- Draws a vacuum gauge's gland against a tool's port and squeezes a metal gasket between them. It stays captive on the gland.
- All lengths run from the gland's sealing bead.
- Port: male 7/8-14 UNF thread, metal. When tight, the nut's mouth lies 14.2 mm ahead of the bead.
- Gasket: 19.8 mm across, 0.7 mm thick, just ahead of the bead. It must lie centred.
- Gland: 18.8 mm head, then a 19.9 mm collar whose rear face is 5.2 mm behind the bead, then a 15.2 mm shank.
- The fitter has a 27 mm spanner and needs 30 mm of the gland bared. The casing begins 63.5 mm behind the bead.
- During assembly a 32.1 mm bore must pass over the nut.
- The tight joint is checked with helium from outside.
- Load besides tightening: 100 N sideways, 164 mm from the bead, or 16.4 N·m.
- Yearly need: 4,000.

One bore has to thread, centre and pull, so the nut is turned from 316 bar as a row of steps.

- **Thread:** 10.5 mm long. Bare stainless tends to seize on a metal thread, so it still needs a silver coat. There is no relief groove behind it, as the gasket could drop into one.
- **Guide:** a 20.1 mm bore leaves 0.15 mm round the gasket and 0.1 mm round the gland's collar, so the gasket lies within 0.25 mm of the bead's centre. A short cone leads the gasket in.
- **Shoulder:** the back wall is 3 mm thick with a 15.5 mm bore, and pushes on the collar.
- **Leak holes:** two 1.6 mm holes in opposite flats open at the gasket's edge, so helium can reach the seal.
- **Outside:** 27 mm across flats and 31.2 mm across corners, which passes the 32.1 mm bore. At 22.4 mm long it draws back to bare 41 mm.

The sideways load adds at most 16,400 / 898 mm³ = 18 MPa where the thread leaves the thinnest wall.

The model, in FreeCAD:

```python
"""Nut. Heights count from its mouth, toward the back wall; when it is tight, the gland's bead lies at 14.2."""

import FreeCAD as App
import Part
from FreeCAD import Vector
from math import cos, radians, sin, tan

COLLAR_TOP = 5.2
NUT_AF, NUT_L, NUT_BORE, NUT_DRAW = 27, 22.4, 15.5, 14.2
NUT_NECK_D, NUT_NECK_L, BEVEL, BEVEL_RUN = 26.4, 2, 30, 3
THREAD_D = 22.23
THREAD_L = 10.5
CORE_D = 20.4
GUIDE_D, GUIDE_Z, GUIDE_LEAD = 20.1, 13, 0.5  # this bore centres the 19.8 gasket on the bead
LEAK_D, LEAK_Z = 1.6, 14.3
EDGE = 0.3
BEVEL_RISE = BEVEL_RUN * tan(radians(BEVEL))

hex_top, r, run, rise = NUT_L - NUT_NECK_L, NUT_NECK_D / 2, BEVEL_RUN, BEVEL_RISE

corner = NUT_AF / 2 / cos(radians(30))
points = [Vector(corner * cos(radians(a)), corner * sin(radians(a)), 0) for a in range(0, 360, 60)]
hexagon = Part.Face(Part.makePolygon(points + points[:1]))
nut = hexagon.extrude(Vector(0, 0, NUT_L))

profile = [(THREAD_D / 2, 0), (r, 0), (r + run, rise), (r + run, hex_top - rise), (r, hex_top), (r, NUT_L - EDGE), (r - EDGE, NUT_L),
           (NUT_BORE / 2, NUT_L), (NUT_BORE / 2, NUT_DRAW + COLLAR_TOP), (GUIDE_D / 2, NUT_DRAW + COLLAR_TOP),
           (GUIDE_D / 2, GUIDE_Z), (CORE_D / 2, GUIDE_Z - GUIDE_LEAD), (CORE_D / 2, THREAD_L), (THREAD_D / 2, THREAD_L)]
points = [Vector(x, 0, z) for x, z in profile]
turned = Part.Face(Part.makePolygon(points + points[:1])).revolve(Vector(0, 0, 0), Vector(0, 0, 1), 360)
nut = nut.common(turned)

# leak-test holes
nut = nut.cut(Part.makeCylinder(LEAK_D / 2, 2 * NUT_AF, Vector(0, -NUT_AF, LEAK_Z), Vector(0, 1, 0)))

result = nut
Part.show(result)
```
